The front camera of a robotic mower looks out of a small pod, next to a headlight and a distance sensor. The three should look like one dark face. Datum: the middle of the pod's flat front, seen with y to the mower's left.

- The flat is 54.8 mm wide and 28.8 mm high, with corners of about 5.4 mm radius.
- Lens barrel: 13 mm across, at y 14.
- Headlight: 9 mm across, at y -16.
- Distance sensor: 6 mm wide, 9 mm high, corners 1.5 mm, at y 0.
- All three stand 1 mm out of the flat, and nothing may cover them.
- Outdoors: sun, rain, wet grass. No load.
- 20,000 a year.

Nothing has to be seen through this piece, because the three eyes pass through it. Plain dark polycarbonate sheet is enough, and a steel-rule die cuts outline and openings in one stroke. A mould would gain nothing on a flat shape.

Sheet of 1 mm brings the face flush with the eyes, so no step collects dirt. The outline is 53 x 26 mm with 5 mm corners. It stays about 1 mm inside the flat at the ends and 1.4 mm at top and bottom, which allows for placing it by hand.

Each opening is 0.3 mm larger than its eye. The eyes locate the window while it is bonded to the pod.

The model, in build123d:

```python
"""Pod window. Its back lies on the pod's flat at z = 0; x runs to the mower's left, where the brief has y, and here y runs up and z out of the pod."""

import math
from build123d import *

DRAFT = 1
SUB = Mode.SUBTRACT
PANE_T = 1
POD_W = 60
POD_H = 34
POD_LENS, POD_LAMP, POD_TOF = (14, 13), (-16, 9), (6, 9)  # place and diameter; width and height


def slope(degrees):
    return math.tan(math.radians(degrees))


def rect(x0, x1, y0, y1, r=0):
    with BuildSketch() as sketch:
        with Locations(((x0 + x1) / 2, (y0 + y1) / 2)):
            RectangleRounded(abs(x1 - x0), abs(y1 - y0), r) if r else Rectangle(abs(x1 - x0), abs(y1 - y0))
    return sketch.sketch


def patch(at, length, width, r=0):
    return rect(at[0] - length / 2, at[0] + length / 2, at[1] - width / 2, at[1] + width / 2, r)


def drafted(sketch, z0, z1, draft=DRAFT, on=Plane.XY):
    """The sketch (or several) extruded from z0 to z1, narrowing by the draft."""
    faces, rise = [f for s in (sketch if isinstance(sketch, list) else [sketch]) for f in s.faces()], (0, 0, abs(z1 - z0))
    solids = [Solid.extrude(f, rise) for f in faces]
    solids = [s.draft(s.faces().filter_by(lambda f: abs(f.normal_at().Z) < 0.5), Plane.XY, draft) for s in solids] if draft else solids
    return [on.offset(z0).location * (s if z1 > z0 else s.mirror(Plane.XY)) for s in solids]


def pad(sketch, z0, z1, draft=DRAFT, mode=Mode.ADD, on=Plane.XY):
    add(drafted(sketch, z0, z1, draft, on), mode=mode)


def cones(points, d, z0, z1, draft=DRAFT, on=Plane.XY):
    """Round posts from z0 to z1, d across at z1 and thicker toward z0 by the draft."""
    h, places = abs(z1 - z0), [on.location * Plane((p[0], p[1], z0), z_dir=(0, 0, z1 - z0)).location for p in points]
    return [at * (Solid.make_cone(d / 2 + h * slope(draft), d / 2, h) if draft else Solid.make_cylinder(d / 2, h)) for at in places]


def pod_eyes(z0, z1, play=0):
    """The openings for lens, headlight and distance sensor, on a plane square to the pod's axis."""
    return [*(c for y, d in (POD_LENS, POD_LAMP) for c in cones([(y, 0)], d + play, z0, z1, 0)), *drafted(patch((0, 0), POD_TOF[0] + play, POD_TOF[1] + play, 1.5), z0, z1, 0)]


with BuildPart() as window:
    pad(patch((0, 0), POD_W - 7, POD_H - 8, 5), 0, PANE_T, 0)
    add(pod_eyes(0, PANE_T, 0.3), mode=SUB)

result = window.part
```
